A hydraulic leg of a motion simulator ends in a universal joint, and this is the piece in its middle. Two axes cross at right angles at its centre, which is the datum. On the first, two journals stand out toward cheeks whose faces are 92 mm apart; each journal has a 20 mm spigot, 11.5 mm long, and an M8 screw that reaches 22 mm past the journal's shoulder. On the second, a 25 mm pin runs in two flanged bushes, 28 mm outside and 15 mm long, between fork ears 37.2 mm apart. All bush flanges, on cheeks and here, are 1.5 mm thick. The fork's throat lies 42 mm from the centre, and the fork swings 35° either way. The leg pushes with 12.6 kN and pulls with 6.4 kN, indoors, and 72 pieces are needed a year.

The leg loads this piece as a short beam: the pin pushes in the middle, and the journals carry it about 53 mm to either side. The bush bore takes most of the middle section, so that is where I size it. With a height of 40 mm, 6 mm of steel remains above and below the 28 mm bore. Bending there is 6.3 kN × 53.5 mm / 5,960 mm³ = 57 MPa, low for 42CrMo4 under a load that keeps reversing.

The block is milled from bar. Its length of 88.8 mm and width of 34 mm leave 0.1 mm at each bush flange. The spigot seats are 20 mm wide and 12 mm deep, so the journals seat on their shoulders and the spigots carry the shear, not the screws. The M8 threads start at the seats' floors and get 10 mm of engagement. Bevels of 2 mm on the long ends lead the block in between the cheeks, and 0.5 mm chamfers start bushes and spigots.

CAD program (CadQuery, mm):

```python
"""Cross block."""

import cadquery as cq

M8, M8_CORE = 8, 6.8
THREAD_DEPTH, CORE_DEPTH = 15, 21
LEAD_IN = 0.5

END_PLAY = 0.1
BUSH_OD = 28
BUSH_WALL = 1.5
CHEEK_IN = 46
CROSS_L, CROSS_W, CROSS_H = 2 * (CHEEK_IN - BUSH_WALL - END_PLAY), 34, 40
CROSS_BEVEL = 2
SPIGOT_D = 20
SPIGOT_L = 12

cross = (
    cq.Workplane("XY")
    .box(CROSS_L, CROSS_W, CROSS_H)
    .edges("|Y")
    .chamfer(CROSS_BEVEL)
    .faces(">Y")
    .workplane(centerOption="CenterOfBoundBox")
    .hole(BUSH_OD)
)

for end in ("<X", ">X"):
    cross = (
        cross.faces(end)
        .workplane(centerOption="CenterOfBoundBox")
        .hole(SPIGOT_D, SPIGOT_L)
    )

cross = cross.faces("<X or >X or <Y or >Y").edges("%CIRCLE").chamfer(LEAD_IN)

# tapped holes, from the spigot floors into the bush bore
for end in ("<X", ">X"):
    for d, depth in ((M8_CORE, CORE_DEPTH), (M8, THREAD_DEPTH)):
        cross = (
            cross.faces(end)
            .workplane(offset=-SPIGOT_L, centerOption="CenterOfBoundBox")
            .hole(d, depth)
        )

result = cross
```
